- Holds the wrist's roll drive on the end of a robot's forearm, which is two hollow halves.
- Datum: the forearm's axis, with z measured from the elbow; y points across the halves' seam plane.
- Halves: they end at z = 159. Inside, they offer flat seats at y = ±4, with M3 screws at z = 104 and 128 and a 4 mm dowel at z = 116, all along y.
- Drive: 57 mm across, rear face at z = 166, with a 26 mm opening and M2.5 threads on a 51 mm circle at 45°.
- The drive is screwed on before the halves close.
- A cable about 2.7 mm wide passes from the forearm into the drive's opening.
- Load: about 8 N m of bending in the seam plane at z = 128, and 7.2 N m of twist.
- Used indoors; its rim shows between the halves and the drive, and the rest is hidden. Yearly need 1,500.

The drive needs a full round face, while the halves can only grip something flat. One piece does both: a 57 mm disc, 7 mm thick, with an 18 mm tongue that runs back to z = 98. It is turned from aluminium 6061 and the tongue's flats are milled.

The tongue is 8 mm thick between its flats, so both halves bear on it. The dowel's hole is reamed and sets its position; the two screws clamp it. Bending acts across the tongue's 18 mm width, where the section is about 390 mm³: 8,000 / 390 = 21 MPa.

The drive's screws enter from behind, with heads sunk 4.7 mm so that they lie inside the disc. A 25.95 mm spigot centres the drive. The cable gets a 6 mm hole, 8.5 mm off the axis, that comes out beside the tongue.

The part in CadQuery (millimetres):

```python
"""Forearm flange. Carries the wrist's roll drive; a dowel places its tongue, and the two halves clamp it."""

import cadquery as cq

FOREARM = 250
SLIP = 0.05
EDGE = 0.3
SEAM = 0.1
CLEAR = {2: 2.2, 2.5: 2.7, 3: 3.4, 4: 4.5, 5: 5.5}
BARREL_R = 28.5
OPENING_R = 13
TIE_R, TIE_ANGLES = 25.5, (45, 135, 225, 315)
SPINE_Z = 4
FLANGE_X = 159
FLANGE_T = 7
TONGUE_X = 98
TONGUE_R = 9
FORE_SCREWS = [(79, 0), (104, SPINE_Z), (128, SPINE_Z)]
FORE_DOWELS = [(62, SEAM), (116, SPINE_Z)]                          # they set the halves to each other, and the second the flange too

FLANGE_FRONT = FLANGE_X + FLANGE_T
FLANGE_PROFILE = [(0, FLANGE_FRONT + 1.2), (0, TONGUE_X), (TONGUE_R - 0.5, TONGUE_X), (TONGUE_R, TONGUE_X + 0.5), (TONGUE_R, FLANGE_X),
                  (BARREL_R, FLANGE_X), (BARREL_R, FLANGE_FRONT - EDGE),
                  (BARREL_R - EDGE, FLANGE_FRONT), (OPENING_R - SLIP / 2, FLANGE_FRONT), (OPENING_R - SLIP / 2, FLANGE_FRONT + 1.2 - EDGE),
                  (OPENING_R - EDGE, FLANGE_FRONT + 1.2)]
FLANGE_WAY = 8.5
WAY_R = 3
WAY_END = FLANGE_FRONT + 1.2 - (FLANGE_T + 6) - 0.5                 # where the drill's point begins

part = cq.Workplane("XZ").polyline(FLANGE_PROFILE).close().revolve(360, (0, 0, 0), (0, 1, 0))

# the flats of the tongue
flats = (
    cq.Workplane("XY", origin=(0, 0, FLANGE_X - 8))
    .pushPoints([(0, side * (SPINE_Z + 5)) for side in (1, -1)])
    .rect(3 * TONGUE_R, 10)
    .extrude(-FOREARM)
)
part = part.cut(flats)

# the tie screws, their heads sunk into the back of the flange
part = (
    part.copyWorkplane(cq.Workplane("YX", origin=(0, 0, FLANGE_X)))
    .polarArray(TIE_R, TIE_ANGLES[0], 360, len(TIE_ANGLES))
    .cboreHole(CLEAR[2.5], 4.9, 4.7)
)

# the way through the flange, with a drilled end
way = (
    cq.Workplane("XZ", origin=(0, FLANGE_WAY, 0))
    .polyline([(0, FLANGE_FRONT + 2.2), (WAY_R, FLANGE_FRONT + 2.2), (WAY_R, WAY_END), (0, WAY_END - 0.6 * WAY_R)])
    .close()
    .revolve(360, (0, 0, 0), (0, 1, 0))
)
part = part.cut(way)

# the screws and the dowel across the tongue
tongue_side = cq.Workplane("ZX", origin=(0, SPINE_Z, 0))
part = (
    part.copyWorkplane(tongue_side)
    .pushPoints([(x, 0) for x, z in FORE_SCREWS if z])
    .hole(CLEAR[3])
)
part = (
    part.copyWorkplane(tongue_side)
    .pushPoints([(FORE_DOWELS[1][0], 0)])
    .cskHole(4, 4 + 2 * EDGE, 90)
)

result = part
```
